Two air grooves, each 1.5 mm wide, must be sealed from each other and from outside at 0.7 MPa and 0 to 60 °C. From the centre of the pocket they run through (27, −8), (−16, −8), (−16, 4.9), (−25.7, 4.9) and through (27, 8), (−28.5, 8), (−28.5, −4.9), (−27, −8), with bends of 2 mm radius. The grooves lie in the floor of the pocket, which opens downward; x and y are as seen from above, through the body. The pocket is 61 × 20.6 mm and 1 mm deep, with 3 mm corners, and a flat steel plate closes it. An island of 26.4 × 11.6 mm stands in its middle; its corners have a 2 mm radius, but the one toward −x, +y has 5 mm. Screws of 5 mm pass at x ±21.5 on the centre line. The seal is laid in by hand and must not go in the wrong way round. Yearly need: 5,000.

A flat sheet filling this pocket would need a very high clamping force, so only narrow beads are squeezed. Each groove is ringed by a bead 0.8 mm wide and 0.5 mm high, centred 1.3 mm from the groove's middle. That puts its inner edge 0.15 mm outside the groove.

The web that joins the beads is 0.8 mm thick and lies free in the 1 mm pocket. Web and bead together are 1.3 mm high, so the closed pocket squeezes them by 0.3 / 1.3 = 23%. The bead tops are rounded by 0.3 mm.

The outline has 0.2 mm of play all round. Two windows clear the island and the passing screws. One window corner has a 5.2 mm radius to match the island's wide corner, so the gasket drops in one way only.

Nitrile suits air with traces of oil. The part is compression moulded, with its flat back at the parting.

The part in build123d (millimetres):

```python
"""Gasket."""

from build123d import *

FEED_X = 27
WAY_W = 1.5
WAY_BEND = 2
LANE_Y, INNER_LANE_Y, CROSS_X, INNER_FEED_X, LOOP_X = 8, 4.9, -16, -25.7, -28.5
WAY_A = [(FEED_X, -LANE_Y), (CROSS_X, -LANE_Y), (CROSS_X, INNER_LANE_Y), (INNER_FEED_X, INNER_LANE_Y)]
WAY_B = [(FEED_X, LANE_Y), (LOOP_X, LANE_Y), (LOOP_X, -INNER_LANE_Y), (-FEED_X, -LANE_Y)]
POCKET_L = 61
POCKET_W = 20.6
POCKET_R = 3
ISLAND_L, ISLAND_W, ISLAND_R = 26.4, 11.6, 2
ISLAND_KEY_R = 5  # one wide corner lets the gasket in one way round only
GASKET_T, GASKET_PLAY = 0.8, 0.2
BEAD_W, BEAD_H, BEAD_R, BEAD_OFFSET = 0.8, 0.5, 0.3, 1.3  # offset: from the middle of a way to the middle of its bead
WINDOW_Y, WINDOW_R = ISLAND_W / 2 + GASKET_PLAY, ISLAND_R + GASKET_PLAY
WINDOW_OFFSET = 2  # from the middle of a way
WINDOWS = [(-ISLAND_L / 2 - GASKET_PLAY, FEED_X, -WINDOW_Y, WINDOW_Y, ISLAND_KEY_R + GASKET_PLAY),
           (INNER_FEED_X, CROSS_X - WINDOW_OFFSET, -WINDOW_Y, INNER_LANE_Y - WINDOW_OFFSET, WINDOW_R)]


def air_way(points, width=WAY_W):
    with BuildSketch() as way:
        with BuildLine():
            FilletPolyline(*points, radius=WAY_BEND)
            offset(amount=width / 2, side=Side.BOTH)
        make_face()
    return way.sketch


def keyed_rectangle(x0, x1, y0, y1, key_r, r):
    """Its corner toward -x, +y has a radius of its own."""
    with BuildSketch() as outline:
        Polygon((x0, y0), (x1, y0), (x1, y1), (x0, y1), align=None)
        key, *others = outline.vertices().sort_by_distance((x0, y1, 0))
        fillet(key, key_r)
        fillet([outline.vertices().sort_by_distance(corner)[0] for corner in others], r)
    return outline.sketch


with BuildPart() as gasket:
    with BuildSketch():
        RectangleRounded(POCKET_L - 2 * GASKET_PLAY, POCKET_W - 2 * GASKET_PLAY, POCKET_R - GASKET_PLAY)
        for window in WINDOWS:
            add(keyed_rectangle(*window, WINDOW_R), mode=Mode.SUBTRACT)
    extrude(amount=GASKET_T)
    with BuildSketch(Plane.XY.offset(GASKET_T)):
        for way in (WAY_A, WAY_B):
            add(air_way(way, 2 * BEAD_OFFSET + BEAD_W))
        for way in (WAY_A, WAY_B):
            add(air_way(way, 2 * BEAD_OFFSET - BEAD_W), mode=Mode.SUBTRACT)
    extrude(amount=BEAD_H)
    fillet(gasket.edges().group_by(Axis.Z)[-1], BEAD_R)

result = gasket.part
```
